Chips must be kept out of the open fork that holds a work roller on a lathe steady rest. This guard wraps the fork's head. Datum: roller axis at mid-height; angles anticlockwise from the arm's forward direction.

- The head is 41.9 mm high. It has a flat 13 mm out at 208°, a 2.3 mm corner, then a 20 mm radius round the axis, ending in a flat 20 mm out at 13°.
- The roller, 37 diameter and 19 wide, must stick out through the guard at the first flat.
- Work of up to 115 mm touches the roller at 217° and must not touch the guard.
- When the jaws shut without work, the steady's centre roller, also 37 diameter, comes to 37.86 mm from the datum axis at 180°, give or take 0.15 mm for its eccentric axle. It must not touch the guard either.
- M4 threads: two on the first flat, 25 mm from its foot point away from the corner, z ±14.5; one on the last flat, 31 mm along.
- Hot chips and coolant; it should come off for cleaning with the roller in place.
- 400 a year.

A thin wrap does this job, so I cut it by laser from 1.52 mm C45 sheet, bend it once at the corner and roll it round the head. Spring tempering lets it open and pull off over the roller once its screws are out. Blackening finishes it.

The roller cuts the arm's flat on a 26.3 mm chord, so the window is 27.5 x 20 mm and leaves about 0.6 mm at each end and 1 mm on each side of the 18 mm tread. It is milled after forming, because its edge lies close to the bend. The roller then stands 4 mm proud of the sheet, and the largest work clears the sheet by 3 mm. With the jaws shut, the centre roller clears it by only 0.4 mm, or 0.25 mm at the worst setting of its axle, so the sheet must not be thicker.

The guard is 37 mm high, inside the head's own height. Its tail narrows toward the single rear screw, where the hole is a slot 2.5 mm longer than it is wide. That takes up the length error of bend and roll. The slot is centred on the thread, so a wrap may come out 1.5 mm too long or too short; with the thread at the slot's outer end, one more than 0.25 mm too short would not take its screw. The tail ends 36.75 mm along, which leaves 2.25 mm of sheet beyond the slot.

The model, in FreeCAD:

```python
"""Roller guard. In the arm's coordinates: flat on its face, bent at the tip, rolled round the head."""

import FreeCAD as App
import Part
from FreeCAD import Vector
from math import cos, radians, sin, tan


def polar(length, angle):
    return Vector(length * cos(radians(angle)), length * sin(radians(angle)), 0)


def meet(first, second):
    """Where two lines cross; a line is (direction of its normal, distance from the origin)."""
    (a, p), (b, q) = first, second
    a, b = radians(a), radians(b)
    return (p * sin(b) - q * sin(a)) / sin(b - a), (q * cos(a) - p * cos(b)) / sin(b - a)


def corners(sides):
    """Corners (x, y, radius) of a ring of sides, each (line, radius toward the next side)."""
    return [(*meet(line, after), r) for (line, r), (after, _) in zip(sides, sides[1:] + sides[:1])]


def both_sides(half):
    return half + [(x, -y, r) for x, y, r in reversed(half)]


SLOT_ANGLE = 37
BUTTON_HOLE = 4.5
HEAD_R = 20
TIP_R, TIP_BEND = 2.3, 58  # leaves a short flat between the guard's bend and its roll
FACE = (245 - SLOT_ANGLE, 13)
TIP = (FACE[0] + TIP_BEND, HEAD_R)
BACK = (50 - SLOT_ANGLE, HEAD_R)
GUARD_T, GUARD_H, GUARD_CORNER_R = 1.52, 37, 2
GUARD_FACE_L, GUARD_SCREW_L, GUARD_SCREW_Z = 29.5, 25, 14.5
WINDOW_L, WINDOW_H = 27.5, 20
WINDOW_R = 1.3  # the window is milled to length after forming
GUARD_TAIL_L, GUARD_TAPER_L, GUARD_TIP_H, GUARD_TIP_R = 36.75, 12, 10, 6
GUARD_SLOT_AT, GUARD_SLOT_L = 31, 2.5  # centred on the thread: the wrap may be too long or too short


def outline(points):
    """A face through corners (x, y, radius)."""
    places = [Vector(x, y, 0) for x, y, _ in points]
    bends = []
    for i, (_, _, r) in enumerate(points):
        corner = places[i]
        if r:
            before = (places[i - 1] - corner).normalize()
            after = (places[(i + 1) % len(places)] - corner).normalize()
            half = before.getAngle(after) / 2
            middle = (before + after).normalize() * (r / sin(half) - r)
            bends.append((corner + before * (r / tan(half)), corner + middle, corner + after * (r / tan(half))))
        else:
            bends.append((corner, corner, corner))
    edges = []
    for i, (start, middle, end) in enumerate(bends):
        edges.append(Part.LineSegment(bends[i - 1][2], start).toShape())
        if points[i][2]:
            edges.append(Part.Arc(start, middle, end).toShape())
    return Part.Face(Part.Wire(edges))


def wall(line):
    """The upright plane on a line: Z outward, Y up, X anticlockwise round the origin."""
    angle, distance = line
    return App.Placement(polar(distance, angle),
                         App.Rotation(polar(1, angle + 90), Vector(0, 0, 1), polar(1, angle), "ZXY"))


face, tip, back = ((angle, distance + GUARD_T) for angle, distance in (FACE, TIP, BACK))
band = corners([(face, TIP_R + GUARD_T), (tip, HEAD_R + GUARD_T), (back, 0), ((BACK[0] + 90, GUARD_TAIL_L), 0),
                (BACK, HEAD_R), (TIP, TIP_R), (FACE, 0), ((FACE[0] - 90, GUARD_FACE_L), 0)])
taper = outline(both_sides([(GUARD_TAIL_L, GUARD_TIP_H / 2, GUARD_TIP_R), (GUARD_TAPER_L, GUARD_H / 2, 0)]))

guard = outline(band).extrude(Vector(0, 0, GUARD_H)).translated(Vector(0, 0, -GUARD_H / 2))
ends = [wall(FACE).multVec(Vector(-GUARD_FACE_L, y, GUARD_T / 2)) for y in (-GUARD_H / 2, GUARD_H / 2)]
guard = guard.makeFillet(GUARD_CORNER_R, [e for e in guard.Edges
                                          if any((e.CenterOfMass - p).Length < 0.01 for p in ends)])

through = Vector(0, 0, GUARD_T)
window = outline(both_sides([(-WINDOW_L / 2, WINDOW_H / 2, WINDOW_R),
                             (WINDOW_L / 2, WINDOW_H / 2, WINDOW_R)])).extrude(through)
screws = [Part.makeCylinder(BUTTON_HOLE / 2, GUARD_T, Vector(-GUARD_SCREW_L, y, 0))
          for y in (GUARD_SCREW_Z, -GUARD_SCREW_Z)]
for cutter in [window] + screws:
    guard = guard.cut(cutter.transformed(wall(FACE).toMatrix()))

tail = Part.makeBox(GUARD_TAIL_L, 2 * GUARD_H, GUARD_T, Vector(GUARD_TAPER_L, -GUARD_H, 0))
tail = tail.cut(taper.extrude(through))
r = BUTTON_HOLE / 2
low, high = GUARD_SLOT_AT - GUARD_SLOT_L / 2, GUARD_SLOT_AT + GUARD_SLOT_L / 2
slot = Part.Face(Part.Wire([
    Part.LineSegment(Vector(low, -r, 0), Vector(high, -r, 0)).toShape(),
    Part.Arc(Vector(high, -r, 0), Vector(high + r, 0, 0), Vector(high, r, 0)).toShape(),
    Part.LineSegment(Vector(high, r, 0), Vector(low, r, 0)).toShape(),
    Part.Arc(Vector(low, r, 0), Vector(low - r, 0, 0), Vector(low, -r, 0)).toShape(),
])).extrude(through)
for cutter in (tail, slot):
    guard = guard.cut(cutter.transformed(wall(BACK).toMatrix()))

result = guard
Part.show(result)
```
